We need one half of the cover for a robot's upper arm, the half on +y. Datum is the shoulder's centre, z up along the arm, y along the axis on which the arm swings sideways.

The other half meets it at y = 0. This half is held by a flat frame plate with its outer face at y = 26.04, which has M3 threads, 3 deep, at x = 0, z = -60 and -96. Around the datum the cover turns inside a bowl of 45.7 radius, and a fork inside it reaches 42.5. A drive shaft, a post and a cable enter there. As the arm swings they sweep from 50° to 200° (from +x toward +z), up to 20 from the middle plane.

A close-fitting suit lies over it: inside radius 34.4 at z = -172, and 39.4 in x by 41.4 in y at z = -35. The next cover, which rotates, starts at z = -172.5. Keep a radius of 32 free inside, screw seats apart. No load but a hand's grip; 60 a year.

The shape is a ball that runs into a tapering sleeve, with seats inside and a large opening. At 60 a year that does not pay for a mould, so it is printed in resin.

The ball's outside radius is 45, which leaves 0.7 in the bowl. Its wall is 1.8, so the inside is 43.2 and the fork passes. Below it the sleeve follows the suit 0.1 inside the cloth, with a 2 mm wall, and ends at z = -171.5, 1 short of the next cover.

The opening runs from 36° to 206° and 23 out from the middle plane, wider than the sweep on every side. Beyond 23 the ball stays whole and hides the fork's leg.

Two bosses, 10.2 across, stand on the frame plate. Each has a 3.4 hole through a 2 mm floor and a 6.7 recess above it. A short M3 screw clamps the floor, and its head lies sunk beneath the suit.

CAD program (build123d, mm):

```python
"""Outer arm shell."""

import math
from bisect import bisect
from collections import namedtuple
from functools import cache
from itertools import accumulate
from build123d import *

THICK = 3.04
CLEAR = {2: 2.4, 2.5: 2.9, 3: 3.4, 4: 4.5, 5: 5.5, 6: 6.6, 8: 9, 10: 11}  # ISO 273, medium
PITCH = {2: 0.4, 2.5: 0.45, 3: 0.5, 4: 0.7, 5: 0.8, 6: 1, 8: 1.25, 10: 1.5, 12: 1.75}
TAP_DRILL = {2: 1.6, 2.5: 2.05, 3: 2.5, 4: 3.3, 5: 4.2, 6: 5, 8: 6.8, 10: 8.5}
BUTTON_HEAD = {2.5: (4.7, 1.4), 3: (5.7, 1.65), 4: (7.6, 2.2), 5: (9.5, 2.75), 6: (10.5, 3.3)}  # ISO 7380
X, Y, Z = Vector(1, 0, 0), Vector(0, 1, 0), Vector(0, 0, 1)
CLOTH = 0.6
SHELL = 2
SEAT = 0.1
UNDER_SUIT = -CLOTH - SEAT
SPLIT = 0.5  # half the gap between two shells that turn on each other under the suit
UPPER = [(-176, 35, 35, 35, 2), (-150, 35.5, 36, 36, 2), (-110, 37, 38.5, 38.5, 2), (-65, 39, 41, 41, 2), (-35, 40, 42, 42, 2), (-14, 40, 41, 41, 2)]
HOUSING_W = 46
BALL_R = 45
TWIST_Z = -172
ARM_SHELL_SCREWS = (-60, -96)


def sizes_at(rows, z):
    """Left edge, right edge, front, back and fullness at z, on curves that pass through the rows and never overshoot them."""
    table = [(r[0], sum(r[5:]) - r[1], sum(r[5:]) + r[1], *r[2:5]) for r in rows]

    def rates(k):
        a, b = table[min(max(k, 0), len(table) - 2):][:2]
        return [(v - u) / (b[0] - a[0]) for u, v in zip(a[1:], b[1:])]

    def slopes(k):
        return [2 * p * q / (p + q) if p * q > 0 else 0 for p, q in zip(rates(k - 1), rates(k))]

    k = min(max(bisect([r[0] for r in table], z) - 1, 0), len(table) - 2)
    h = table[k + 1][0] - table[k][0]
    t = min(max((z - table[k][0]) / h, 0), 1)
    beyond = z - table[k][0] - t * h
    return [(1 + 2 * t) * (1 - t) ** 2 * a + t * (1 - t) ** 2 * h * p + t * t * (3 - 2 * t) * b + t * t * (t - 1) * h * q + beyond * rate
            for a, b, p, q, rate in zip(table[k][1:], table[k + 1][1:], slopes(k), slopes(k + 1), rates(k))]


def lifted(rows, z, lift):
    """The same sizes for a surface that stands off the skin by lift."""
    *sizes, n = sizes_at(rows, z)
    steep = [min(math.hypot(1, (b - a) / 10), 3) for a, b in zip(sizes_at(rows, z - 5), sizes_at(rows, z + 5))]
    return [size + way * lift * s for size, way, s in zip(sizes, (-1, 1, 1, 1), steep)] + [n]


def rim_point(sizes, z, angle):
    left, right, front, back, n = sizes
    c, s = math.cos(math.radians(angle)), math.sin(math.radians(angle))
    r = (abs(c) ** n + abs(s) ** n) ** (-1 / n)
    return Vector((left + right) / 2 + (right - left) / 2 * r * c, (back if s > 0 else front) * r * s, z)


def surface(grid, exact=False):
    """A smooth face through level rows of points, and its edges: the lowest, the two sides and the highest."""
    face = Shell.make_loft([Wire([curve(row)]) for row in grid]).face() if exact else Face.make_surface_from_array_of_points(grid, tol=0.025, min_deg=3)
    middles = [grid[0][len(grid[0]) // 2], grid[len(grid) // 2][0], grid[len(grid) // 2][-1], grid[-1][len(grid[0]) // 2]]
    return face, [min(face.edges(), key=lambda edge: edge.distance_to(point)) for point in middles]


def sculpted(grid, inner_grid=None, ruled=False, exact=False):
    """The solid behind a surface, or between two; ruled, if its ends are not flat; exact, if it has fine features."""
    def chord(a, b):
        return Edge.make_line(a, b)

    def upward(edge):
        return edge if (edge @ 0).Z < (edge @ 1).Z else edge.reversed()

    def strip(a, b):
        a, b = upward(a), upward(b)
        flat = all(abs((edge @ 0.5).Y - (a @ 0).Y) < 1e-6 for edge in (a, b))
        return Face(Wire([a, chord(a @ 1, b @ 1), b, chord(b @ 0, a @ 0)])) if flat else Face.make_surface_from_curves(a, b)

    face, (low, left, right, high) = surface(grid, exact)
    left, right = upward(left), upward(right)
    if inner_grid:
        inner, (inner_low, inner_left, inner_right, inner_high) = surface(inner_grid, exact)
        ends = [Face.make_surface_from_curves(a, b) if ruled else Face(Wire([a, b, chord(left @ t, upward(inner_left) @ t), chord(right @ t, upward(inner_right) @ t)]))
                for a, b, t in ((low, inner_low, 0), (high, inner_high, 1))]
        faces = [face, inner, strip(left, inner_left), strip(right, inner_right), *ends]
    elif (left @ 0 - right @ 0).length < 1e-6:
        faces = [face, Face(Wire([low])), Face(Wire([high]))]
    else:
        faces = [face, strip(left, right), *(Face(Wire([edge, chord(left @ t, right @ t)])) for edge, t in ((low, 0), (high, 1)))]
    return Solid(Shell(faces)).fix()


def curve(points, closed=False):
    return Edge.make_spline(points, periodic=closed, parameters=list(range(len(points) + closed)))


def levels(rows, low, high, step):
    """Heights at even steps along the outline."""
    fine = [low + (high - low) * k / 300 for k in range(301)]
    marks = [(z, *sizes_at(rows, z)[:4]) for z in fine]
    run = [0, *accumulate(math.dist(a, b) for a, b in zip(marks, marks[1:]))]
    count = max(round(run[-1] / step), 8)
    spots = [(bisect(run, s := run[-1] * k / count) - 1, s) for k in range(1, count)]
    return [low, *(fine[i] + (fine[i + 1] - fine[i]) * (s - run[i]) / (run[i + 1] - run[i]) for i, s in spots), high]


@cache
def rows_skin(rows, low, high, lift, span, wall, step):
    start, end = span or (90, 450)
    count = max(round((end - start) / (10 if span else 5)), 12)

    def grid(height):
        sections = [(z, lifted(rows, z, height)) for z in levels(rows, low, high, step)]
        return [[rim_point(sizes, z, start + (end - start) * k / count) for k in range(count + 1)] for z, sizes in sections]

    return sculpted(grid(lift), wall and grid(lift - wall))


def skin(rows, low, high, lift=0.0, span=None, wall=None, step=6):
    """A solid that flows through the rows. span: only between those angles; wall: only a layer of that thickness under the surface."""
    if wall and not span:
        return skin(rows, low, high, lift, step=step).cut(skin(rows, low - 1, high + 1, lift - wall, step=step))
    return rows_skin(tuple(rows), low, high, lift, span, wall, step)


def polar(radius, angles):
    return [(radius * math.cos(math.radians(a)), radius * math.sin(math.radians(a))) for a in angles]


def outline(points, radius=0.0):
    """A face through corners (x, y) or (x, y, corner radius), looking up."""
    twice_area = sum(a[0] * b[1] - b[0] * a[1] for a, b in zip(points, points[1:] + points[:1]))
    points = points if twice_area > 0 else points[::-1]
    face = Face(Wire.make_polygon([p[:2] for p in points]))
    for x, y, *own in points:
        if r := (own[0] if own else radius):
            face = face.fillet_2d(r, [face.vertices().sort_by_distance((x, y, 0))[0]])
    return face


def seen_from_front(face, start=-300, end=300):
    """An outline in x and z, drawn out along y."""
    return Solid.extrude(Plane.XZ.offset(-start) * face, (0, end - start, 0))


def peg(start, way, d, length):
    return Solid.make_cylinder(d / 2, length, Plane(start, z_dir=way))


def ball(at, radius):
    return Solid.make_sphere(radius, Plane(at, x_dir=(0, 0.8, -0.6), z_dir=X))


def turned(profile):
    """A solid of revolution about z through (radius, z)."""
    return Solid.revolve(Plane.XZ * outline(profile), 360, Axis.Z)


def facing(at, way):
    """A place whose z points along way."""
    return Location(Plane(at, z_dir=way))


Bore = namedtuple("Bore", "at way d depth thread thread_depth reamed", defaults=(0, 0, False))


def tapped(at, way, m, depth):
    """A hole with that depth of full thread."""
    return Bore(Vector(at), Vector(way), TAP_DRILL[m], depth + 2 * PITCH[m], m, depth)


def screw_boss(seat, way, length, head):
    """A boss that stands on seat and reaches out to a shell, and the hole in it for a screw with that head."""
    m = max(size for size in CLEAR if BUTTON_HEAD.get(size, (99,))[0] <= head)
    hole = turned([(0, -1), (CLEAR[m] / 2, -1), (CLEAR[m] / 2, SHELL), (head / 2 + 0.5, SHELL), (head / 2 + 0.5, length + 20), (0, length + 20)])
    return peg(seat, way, head + 4.5, length), facing(seat, way) * hole


def bossed_shell(outer, room, screws, *openings):
    """outer less room, with the bosses left standing inside it."""
    with BuildPart() as shell:
        add(outer)
        add(room.cut(*(boss for boss, _ in screws)), mode=Mode.SUBTRACT)
        add([*(hole for _, hole in screws), *openings], mode=Mode.SUBTRACT)
    return shell.part


def arm_plate_holes():
    return [tapped((0, z, THICK), -Z, 3, THICK + 1) for z in ARM_SHELL_SCREWS]


def arm_shell_screws():
    return [facing((0, HOUSING_W / 2 + THICK, hole.at.Y), Y) for hole in arm_plate_holes()]


@cache
def make_outer_arm_shell():
    """The half on +y: a ball that turns in the bowl, and the sleeve below it."""
    outer = skin(UPPER, TWIST_Z + SPLIT, -14, UNDER_SUIT).fuse(ball((0, 0, 0), BALL_R))
    room = skin(UPPER, TWIST_Z - 1, -14, UNDER_SUIT - SHELL).fuse(ball((0, 0, 0), BALL_R - 1.8))
    screws = [screw_boss(place.position, Y, 25, BUTTON_HEAD[3][0]) for place in arm_shell_screws()]
    opening = outline([(0, 0), *polar(90, (36, 90, 150, 206))])  # for the shaft, the post and the cable, over the arm's whole swing
    with BuildPart() as shell:
        add(bossed_shell(outer, room, screws))
        add(seen_from_front(opening, -23, 23), mode=Mode.SUBTRACT)
        split(bisect_by=Plane((0, 0.05, 0), z_dir=Y))
    return shell.part


result = make_outer_arm_shell()
```
